This part joins an instrument's head to its lift and lets the head tilt through 45°. Three 3 mm cables with small plugs must pass through it.

Datum: the flat on the head where it is fixed, with two M6 threads 26 mm apart on a line along the head's tube. A slit clamp with a 40.06 mm bore surrounds it from 32 mm outward, and a plate closes that bore at 68 mm. An M5 keeper screw enters radially at 41 mm and must let it turn but not slide out. A 6 mm stop pin is needed at 50 mm, standing out 4 mm, 8.5° from the upward square to the screw line and leaning toward the flask. The cables leave upward at 12 mm, inside the head.

Loads: 150 N down, 133 mm in front of the flat, and 85 N, 31 mm in front. 3,000 a year.

Strength isn't the problem. At the clamp's edge the moment is 150 x 165 + 85 x 63 = 30,000 N mm, which gives only about 5 MPa in a 40 mm shaft. The clamp sets that diameter, and the inside has to fit it: a 14 mm cable bore in the middle and two 6.6 mm screw holes at 13 mm from the axis, whose 10 mm heads end at 18 mm.

It is turned from stainless 303, which cuts freely and doesn't rust in the clamp. At 56 mm long it leaves 12 mm before the plate for the screw heads and the cables' bend.

A groove 5.4 mm wide and 2 mm deep takes the keeper's point. The pin's hole is 5.98 mm, for a press fit. A 12 mm side hole lets the cables out, and the bore's outer end is chamfered by 1 mm where they enter. The cross holes are drilled in a jig, and the pin's is then reamed to size, as a drill alone would cut it too wide to grip.

CAD program (CadQuery, mm):

```python
"""Pivot."""

import cadquery as cq

TILT = 31
TILT_MOST = 45
PIVOT_D, PIVOT_L, PIVOT_BOLTS, PIVOT_GROOVE_Z, PIVOT_PIN_Z, PIVOT_EXIT, PIN_ANGLE = 40, 56, (-13, 13), 41, 50, 12, TILT - TILT_MOST / 2
PIN_D = 6

CABLE_BORE, CABLE_EXIT, CABLE_LEAD, PIN_BORE, PIVOT_GROOVE = 14, 12, 1, PIN_D - 0.02, (PIVOT_D - 4, PIVOT_GROOVE_Z - 2.7, PIVOT_GROOVE_Z + 2.7)

groove_d, groove_z0, groove_z1 = PIVOT_GROOVE
groove = (
    cq.Workplane("XY", origin=(0, 0, groove_z0))
    .circle(PIVOT_D / 2)
    .circle(groove_d / 2)
    .extrude(groove_z1 - groove_z0)
)
pivot_port = cq.Workplane("XZ", origin=(0, 0, PIVOT_EXIT)).circle(CABLE_EXIT / 2).extrude(-PIVOT_D)
pivot_pin = (
    cq.Workplane("XZ", origin=(0, 0, PIVOT_PIN_Z))
    .circle(PIN_BORE / 2)
    .extrude(-PIVOT_D)
    .rotate((0, 0, 0), (0, 0, 1), PIN_ANGLE)
)

pivot = (
    cq.Workplane("XY")
    .circle(PIVOT_D / 2)
    .extrude(PIVOT_L)
    .faces(">Z")
    .edges()
    .chamfer(0.8)
    .cut(groove)
    .faces(">Z")
    .workplane(origin=(0, 0, PIVOT_L))
    .cskHole(CABLE_BORE, CABLE_BORE + 2 * CABLE_LEAD, 90)
    .faces(">Z")
    .workplane(origin=(0, 0, PIVOT_L))
    .pushPoints([(x, 0) for x in PIVOT_BOLTS])
    .hole(6.6)
    .cut(pivot_pin)
    .cut(pivot_port)
)

result = pivot
```
